A guest-facing tablet stands in front of our robot's chest, and this piece carries it. With its frame it is a slab of 290 × 224 × 9 mm, corners of 11 mm, weighing about 0.7 kg. The centre of its face is at x = 0, y = −139, z = 1121 mm, leaning back 23.5° (y runs to the robot's back, z up).

The support is a plate at y = −23 with 4.5 mm holes at x ±12, z 1113 and 1151, and an 18 mm lead hole between them at z = 1132. On the way you pass a 42 × 58 mm window in the chest, centred on that hole. The chest's skin is at y = −99 at z = 1100, −94 at 1160 and −79 at 1208.

The frame is screwed from behind at six points: 0 and ±100 mm along, ±109.65 mm across. A flat charging lead runs from the middle to the left edge. The power key is on the right edge, 80 mm above centre. Guests press with up to 60 N, even at a corner. 40 a year.

A press at a lower corner is the hard case: at the plate, 60 N square to the glass gives about 8 N m sideways and 10 N m up and down. I use a hollow stem, 40 × 56 mm with 4 mm walls. Its section moduli are about 8,400 and 10,400 mm³, so the stresses add up to 2 MPa, and PA12 will do for the stem. The stem clears the chest's window by 1 mm all round.

Its end wall is 11 mm thick and holds four M4 heat-set inserts. They lie 24 mm apart across and 38 mm apart in height, so the worst one sees about 8/(2 × 0.024) + 10/(2 × 0.038) = 300 N.

Stem and tray print as one piece, which gives the 23.5° lean without a joint. The tray has a 6 mm floor and a 2 mm rim round a recess of 290.6 × 224.6 × 9 mm, so the slab lies flush. The lead comes through the stem and runs left in a groove 12 mm wide and 1.2 mm deep. Six 2.5 mm holes take the frame's screws, with counterbores 5 mm wide and 3 mm deep from behind, so that the screws reach. A 3 mm hole lets a pin reach the power key. It is painted white.

The same press sets the tray's floor. Round the stem's foot it takes 60 N at 194 mm, or 11.6 N m, along an outline of about 200 mm. That is 58 N mm per mm. A floor of 3 mm would see 6 × 58/3² = 39 MPa, and PA12 breaks at about 48 MPa: too little in hand for a tablet that guests press all day. With 6 mm it is 10 MPa, and 15 MPa where the lead's groove leaves 4.8 mm. The back of the floor clears the chest by about 5 mm.

CAD program (CadQuery, mm):

```python
"""Tablet cradle."""

import cadquery as cq

WALL = 6  # the tray's floor, which a press at a corner bends round the stem's foot
SCREW_GRIP = 3  # what the counterbores leave of it under the heads of the frame's screws
TABLET = (290, 224, 9)
TABLET_R = 11
TABLET_AT = (0, -139, 1121)
TABLET_LEAN = 23.5
TABLET_RIM = 2
TABLET_BODY = (280, 214, 7)
SHEET_T = 3
STEM, STEM_Z = (40, 56), 1132
STEM_SCREWS = (2 * 12, 2 * 19, 2, 2)  # spacings and counts

TABLET_FRAME = cq.Location(TABLET_AT, (90 - TABLET_LEAN, 0, 0))  # z = 0 is the bezel's face
BEZEL_SCREWS = (100, (TABLET[1] + TABLET_BODY[1] + 0.6) / 2, 3, 2)
TABLET_KEY = (TABLET_BODY[0] / 2, 80, TABLET_BODY[2] / 2 - TABLET[2])  # its power key, pressed with a pin
TABLET_PLUG = (-TABLET_BODY[0] / 2 - 3.8, 16)  # end and width of the room for its flat USB-C plug

w, h, t = TABLET
glass = cq.Plane(TABLET_FRAME)
behind = cq.Workplane(glass).workplane(offset=-t - 1).rect(400, 400).extrude(-300)

# The tray, lying flat with the bezel's face at z = 0
pocket = (
    cq.Workplane("XY", origin=(0, 0, -t))
    .box(w + 0.6, h + 0.6, t, centered=(True, True, False))
    .edges("|Z")
    .fillet(TABLET_R)
)
tray = (
    cq.Workplane("XY", origin=(0, 0, -t - WALL))
    .box(w + 2 * TABLET_RIM + 0.6, h + 2 * TABLET_RIM + 0.6, t + WALL, centered=(True, True, False))
    .edges("|Z")
    .fillet(TABLET_R + TABLET_RIM)
    .faces("<Z")
    .edges()
    .fillet(2.5)
    .cut(pocket)
)

# The hollow stem
end = -20 - SHEET_T
stem_end = cq.Workplane("XZ", origin=(0, end, STEM_Z))
stem = stem_end.rect(*STEM).extrude(160 + end).intersect(behind)
hollow = (
    cq.Workplane("XZ", origin=(0, end - 11, STEM_Z))
    .rect(STEM[0] - 8, STEM[1] - 8)
    .extrude(150 + end - 11)
    .intersect(behind.translate(glass.zDir * 1.5))
)
cradle = cq.Workplane(obj=tray.val().moved(TABLET_FRAME)).union(stem).cut(hollow)

# For heat-set inserts 6 long, with room for the screw's tip
cradle = (
    cradle.copyWorkplane(cq.Workplane("XZ", origin=(0, end, STEM_Z)))
    .circle(18 / 2)
    .cutBlind(12)
    .rarray(*STEM_SCREWS)
    .circle((4 + 1) / 2)
    .cutBlind(6)
    .rarray(*STEM_SCREWS)
    .circle((4 + 0.3) / 2)
    .cutBlind(10)
)

# for the flat charging lead
lead = (
    cq.Workplane(glass)
    .workplane(offset=1 - t)
    .center(TABLET_PLUG[0] / 2, 0)
    .rect(-TABLET_PLUG[0], 12)
    .extrude(-2.2)
)
key = cq.Workplane("YZ", origin=glass.toWorldCoords(TABLET_KEY).toTuple()).circle(3 / 2).extrude(10)
cradle = cradle.cut(lead).cut(key)

screws = cq.Workplane(glass).workplane(offset=-t).rarray(*BEZEL_SCREWS).circle(2.5 / 2).extrude(-WALL)
# counterbores, out through the back
heads = cq.Workplane(glass).workplane(offset=-t - SCREW_GRIP).rarray(*BEZEL_SCREWS).circle(5 / 2).extrude(-WALL)

result = cradle.cut(screws).cut(heads)
```
